Under the toe of each foot, a toy robot rests on a small free wheel, so 120,000 a year are needed. It turns on a 3 mm steel pin whose axis is 10 mm above the floor, between two bosses whose faces are 14.6 mm apart. It may carry the robot's whole 9 N on smooth indoor floors, and when the robot steers it must skid sideways without holding the foot back.

Skidding sideways rules out a rubber tyre. A bare acetal rim slides easily on a hard floor, and the same material runs on the steel pin without a bush. The tapered bore bears only near its middle, but 1 mm from there it has opened by just 0.01 mm a side, which soon wears in. Over those 2 mm, 9 N on 3 x 2 mm is 1.5 MPa, still little for acetal at a toy's slow speed.

The axis height sets the diameter at 20 mm. The width is 14 mm, which leaves 0.3 mm at each boss and gives the wheel a long hub. Its bore is 3.35 mm at the ends, so the wheel can tilt on the pin by 0.35/14, or 1.4 degrees, at most.

A solid roller this size would sink and cool slowly. Instead a 2 mm web joins a 1.8 mm rim to the hub, with 1 mm radii where they meet. The mould parts in the middle of the web, so rim and bore taper slightly both ways. The bore is narrowest there, at 3.2 mm, and opens toward its ends. The gate sits on the side of the rim, off the rolling face.

CAD program (OpenSCAD, mm):

```openscad
// Idler.

$fn = 96;

WALL = 2;
PLAY = 0.2;
RIB_DRAFT = 0.6;
AXLE = 3;
IDLER_D = 20;
IDLER_W = 14;

// A wheel's rim, web and hub, with draft both ways from its middle.
module spoked(r, wide, bore) {
    half = [
        [bore / 2, 0],
        [bore / 2 + wide / 2 * tan(RIB_DRAFT), wide / 2],
        [3.2, wide / 2],
        [3.3, WALL / 2],
        [r - 1.8, WALL / 2],
        [r - 1.7, wide / 2],
        [r - wide / 2 * tan(RIB_DRAFT), wide / 2],
        [r, 0]
    ];
    lower = [for (i = [len(half) - 2 : -1 : 1]) [half[i][0], -half[i][1]]];

    // The inner corners, where the web meets hub and rim, are rounded.
    rotate_extrude()
        offset(r = -WALL / 2)
            offset(delta = WALL / 2)
                polygon(concat(half, lower));
}

spoked(IDLER_D / 2, IDLER_W, AXLE + PLAY);
```
